The solenoid that drives a robot's kicker needs its front end plate, which closes the magnetic circuit and carries the coil; six a year. The axis lies 48 mm above the chassis plate, and a shelf hangs 97 mm above it. Behind the part stand a steel tube, 60 mm outside and 52 mm inside, and a coil former whose 34 mm end reaches 2 mm past the tube. A 12 mm push rod passes through and needs a bronze bush of 15 mm outside, 6 mm long. In front, two 6 mm side plates, centred 22 mm each side of the axis, have M3 threads 30 mm above and below it. M4 screws come up through the chassis at ±12 mm, 4 mm ahead of the tube's end. A missed kick drives the 30 mm plunger forward against 16 mm of rubber on this part, with perhaps 3 kN for an instant.

The part is magnet iron and bracket in one, so it is mild steel, milled from one zero so that the former's recess and the bush's seat share an axis. I make it 64 x 96 x 8 mm, standing directly on the chassis and ending 1 mm under the shelf.

The recess is 34.1 mm across and 2 mm deep, and leaves 6 mm for the bush. At its edge the flux has 3.14 x 34 x 6 = 641 mm² of iron, a little less than the plunger's 707 mm². I accept that, because the rubber keeps a wide gap in the circuit anyway.

A missed kick pushes the plate forward, straight onto the rear edges of the two side plates, so the feet do not take the blow alone. The M3 screws go in from behind. Their heads sit 37 mm from the axis and clear the 60 mm tube by 4 mm. Two M4 threads in the lower edge hold the plate down. It is blackened against rust.

CAD program (FreeCAD, mm):

```python
"""Front pole.

The origin lies on the solenoid's axis, in the front face: y is up, z points rearward to the coil. PLATE_TOP and COIL_Z are heights above the floor.
"""

import FreeCAD as App
import Part
from FreeCAD import Vector

PITCH = {2.5: 0.45, 3: 0.5, 4: 0.7, 5: 0.8, 6: 1.0, 8: 1.25}  # ISO 261 coarse
CLEAR = {2.5: 2.9, 3: 3.4, 4: 4.5, 5: 5.5}  # ISO 273 medium
PLATE_TOP = 92
CHEEK_X = 19
CHEEK_T = 6
CHEEK_MID = CHEEK_X + CHEEK_T / 2
COIL_Z = 140
POLE_T, POLE_W, POLE_RECESS, POLE_FEET, POLE_SCREW_Z = 8, 64, 2, (-12, 12), (-30, 30)
BOBBIN_D = 34
PUSH_BUSH_D = 15
SIDES = (1, -1)
DOWN = Vector(0, 0, -1)
Y = Vector(0, 1, 0)


def hole(d, depth, at, way=DOWN):
    return Part.makeCylinder(d / 2, depth, at, way)


def tapped(d, depth, at, way):
    """A blind thread, drilled three pitches deeper."""
    return [hole(d, depth, at, way), hole(d - PITCH[d], depth + 3 * PITCH[d], at, way)]


def pole_feet():
    holes = []
    for x in POLE_FEET:
        holes += tapped(4, 9, Vector(x, PLATE_TOP - COIL_Z, POLE_T / 2), Y)
    return holes


half_height = COIL_Z - PLATE_TOP
pole = Part.makeBox(POLE_W, 2 * half_height, POLE_T, Vector(-POLE_W / 2, -half_height, 0))
top_corners = [e for e in pole.Edges if e.BoundBox.ZLength > POLE_T / 2 and e.CenterOfMass.y > 0]
pole = pole.makeFillet(3, top_corners)

holes = [
    hole(BOBBIN_D + 0.1, POLE_RECESS, Vector(0, 0, POLE_T)),
    hole(PUSH_BUSH_D, POLE_T, Vector(0, 0, POLE_T)),
]
holes += [hole(CLEAR[3], POLE_T, Vector(s * CHEEK_MID, z, POLE_T)) for s in SIDES for z in POLE_SCREW_Z]
holes += pole_feet()

result = pole.cut(holes).removeSplitter()
Part.show(result)
```
